A geophone hangs plumb in a two-axis gimbal inside a round can of 90 mm bore, and this piece hangs the gimbal from the can's lid. The lid's flat underside is the datum; it has two M5 threads, 20 mm either side of the centre, and two thin leads come down through its middle.

The gimbal's outer ring is 82 mm across and 8 mm high. Two 3 mm stainless pins stick out 3.5 mm from its sides, on an axis 35 mm below the lid, and the ring must swing 25 degrees each way on them. They are pressed into the ring last, from outside and through this piece, once the ring is in its place. The geophone, which contains a magnet, reaches up to 25 mm above that axis when tilted. Ring and load weigh 0.7 kg and may be snatched at 2 g. Silicone oil fills the can up to the pivots. Yearly need: 25.

A strip with both ends folded down spans the ring and needs no joints. It is 2 mm brass: not magnetic, so it does not pull on the geophone, and a good bearing for stainless pins. At 2 g each pivot carries 7 N on 3 × 2 mm, about 1.2 MPa.

The piece is 87 mm long outside, which leaves 0.5 mm between each leg and the ring. At 16 mm wide its corners stay within a 44.3 mm radius, inside the can's 45 mm. The legs are 42 mm deep and so run 7 mm past the pivots. Above the tilted geophone, 8 mm remain for its leads, and 3 mm under the heads of the lid's screws.

The top has two 5.5 mm holes for the lid's screws and an 8 mm hole for the leads. Those are laser-cut. The 3.1 mm pivot holes are drilled in line after folding, because the folds would not bring two cut holes into line well enough for a free swing.

CAD program (CadQuery, mm):

```python
"""Gimbal hanger."""

import cadquery as cq

CLEAR = {3: 3.2, 4: 4.5, 5: 5.5, 6: 6.6, 8: 9, 10: 11}
MIDDLE = ((0, 0),)
TRAY_T = 2
TRAY_R = 2
GIMBAL_DROP = 35
GIMBAL_PLAY = 0.5
GIMBAL_RING_D = 82
GIMBAL_HOLE_D = 3.1
HANGER_W, HANGER_H, HANGER_SCREWS, HANGER_LEAD_D = 16, 42, ((-20, 0), (20, 0)), 8
HANGER_L = GIMBAL_RING_D + 2 * (GIMBAL_PLAY + TRAY_T)


def rounded_block(length, width, height, radius):
    return (
        cq.Workplane("XY")
        .box(length, width, height, centered=(True, True, False))
        .edges("|Y and >Z")
        .fillet(radius)
    )


def make_channel(length, width, height):
    """A strip with both ends folded down."""
    outer = rounded_block(length, width, height, TRAY_R + TRAY_T)
    inner = rounded_block(length - 2 * TRAY_T, width, height - TRAY_T, TRAY_R)
    return outer.cut(inner).translate((0, 0, -height))


roll_pivots = (
    cq.Workplane("YZ", origin=(0, 0, -GIMBAL_DROP))
    .circle(GIMBAL_HOLE_D / 2)
    .extrude(HANGER_L, both=True)
)

result = (
    make_channel(HANGER_L, HANGER_W, HANGER_H)
    .faces(">Z")
    .workplane(origin=(0, 0, 0))
    .pushPoints(HANGER_SCREWS)
    .hole(CLEAR[5])
    .pushPoints(MIDDLE)
    .hole(HANGER_LEAD_D)
    .cut(roll_pivots)
)
```
